Under a drone, a camera arm's beam, 19.2 mm wide, has to be gripped against a motor cup after its owner has slid it into balance, and this part closes the grip from below. Taking the beam's underside as z = 0 and the motor's axis as centre, the cup is 36.8 mm across, has a flat face at z = +6.05 each side of the beam, with four M2 threads in it, 5.6 mm deep, on 17 mm along the beam x 26.4 mm across it, and touches the beam over 30 mm of its length. The underside has a groove along its middle, 46 mm long, 3 mm wide and 0.8 mm deep, whose ends should limit the slide to 12 mm each way. Beam and payload pull down with up to 37 N in a hard landing, other parts swing past 2.5 mm below the beam, and the owner has one small hex key; 1,500 a year.

The piece bridges the beam and reaches up both sides to the cup. It is milled from 6061-T6 plate as a 36.8 mm disc cut to 30 mm along the beam, the length that the cup also grips.

Its 19.3 mm channel leaves a 1.5 mm floor under the beam, inside the 2.5 mm of room. The ears end at z = 5.9, so 0.15 mm stays open to the cup: the screws clamp the beam first, and the gap limits how far the cap can bend.

Four M2 socket screws stand on 17 x 26.4 mm, just outside the beam, and share the 37 N at about 9 N each. Counterbores 3.6 mm deep sink their heads.

A key 22 mm long in the 46 mm groove gives (46 - 22) / 2 = 12 mm each way. It is 2.6 mm wide and 0.7 mm high, so it doesn't bind or bottom. Nine shallow grooves rib the outer face, and the ears slope up by 1.4 mm at the rim.

The part in FreeCAD (millimetres):

```python
"""Yaw cap. Its outer face lies on z = 0 here, so the beam's underside is at z = 1.5; x runs along the beam."""

import FreeCAD as App
import Part
from FreeCAD import Vector

DRUM_D = 36.8
LEAD_IN = 0.3
M2_CLEAR = 2.2
M2_BORE = 4.2
BAR_W = 19.2
GROOVE_W = 3
KEY_L = 22
KEY_H = 0.7
CAP_T = 7.4
CAP_FLOOR_T = 1.5
CLAMP_L = 30
CHANNEL_W = BAR_W + 0.1
CAP_SCREWS, CAP_SCREW_SINK = (17, 26.4), 3.6
CAP_GROOVES, CAP_GROOVE_PITCH, CAP_GROOVE_W, CAP_GROOVE_DEPTH = 9, 2.2, 1, 0.4
CAP_FLAT_W, YAW_CAP_SLOPE = 21, 1.4  # the yaw cap's ears slope up from its flat


def strip(start, end, width, height, r=0):
    """A block along x, with round corners if r is given."""
    block = Part.makeBox(end - start, width, height, Vector(start, -width / 2, 0))
    if r:
        block = block.makeFillet(r, [e for e in block.Edges if e.BoundBox.ZLength > height / 2])
    return block


def square_points(width):
    return [(x * width / 2, y * width / 2) for x, y in ((1, 1), (-1, 1), (-1, -1), (1, -1))]


CAP_SCREW_POINTS = [(x * CAP_SCREWS[0] / 2, y * CAP_SCREWS[1] / 2) for x, y in square_points(2)]


def cap_blank():
    drum = Part.makeCylinder(DRUM_D / 2, CAP_T)
    return drum.common(strip(-CLAMP_L / 2, CLAMP_L / 2, DRUM_D + 1, CAP_T))


def cap_key():
    return strip(-KEY_L / 2, KEY_L / 2, GROOVE_W - 0.4, KEY_H, 0.9)


slope = YAW_CAP_SLOPE

cap = cap_blank()
cap = cap.makeChamfer(LEAD_IN, [e for e in cap.Edges if e.CenterOfMass.z < 0.01])

channel = strip(-DRUM_D / 2, DRUM_D / 2, CHANNEL_W, CAP_T)
cap = cap.cut(channel.translated(Vector(0, 0, CAP_FLOOR_T)))
cap = cap.fuse(cap_key().translated(Vector(0, 0, CAP_FLOOR_T))).removeSplitter()

cuts = []
groove = strip(-DRUM_D / 2, DRUM_D / 2, CAP_GROOVE_W, CAP_GROOVE_DEPTH)
for i in range(CAP_GROOVES):
    cuts.append(groove.translated(Vector(0, (i - (CAP_GROOVES - 1) / 2) * CAP_GROOVE_PITCH, 0)))
for x, y in CAP_SCREW_POINTS:
    hole = Part.makeCylinder(M2_CLEAR / 2, CAP_T, Vector(x, y, 0))
    bore = Part.makeCylinder(M2_BORE / 2, CAP_SCREW_SINK, Vector(x, y, 0))
    cuts.append(hole.fuse(bore))
for tool in cuts:
    cap = cap.cut(tool)

if slope:
    for side in (1, -1):
        profile = Part.makePolygon([
            Vector(-CLAMP_L, side * CAP_FLAT_W / 2, 0),
            Vector(-CLAMP_L, side * (DRUM_D - CAP_FLAT_W / 2), 0),
            Vector(-CLAMP_L, side * (DRUM_D - CAP_FLAT_W / 2), 2 * slope),
            Vector(-CLAMP_L, side * CAP_FLAT_W / 2, 0),
        ])
        cap = cap.cut(Part.Face(profile).extrude(Vector(2 * CLAMP_L, 0, 0)))

result = cap.removeSplitter()
Part.show(result)
```
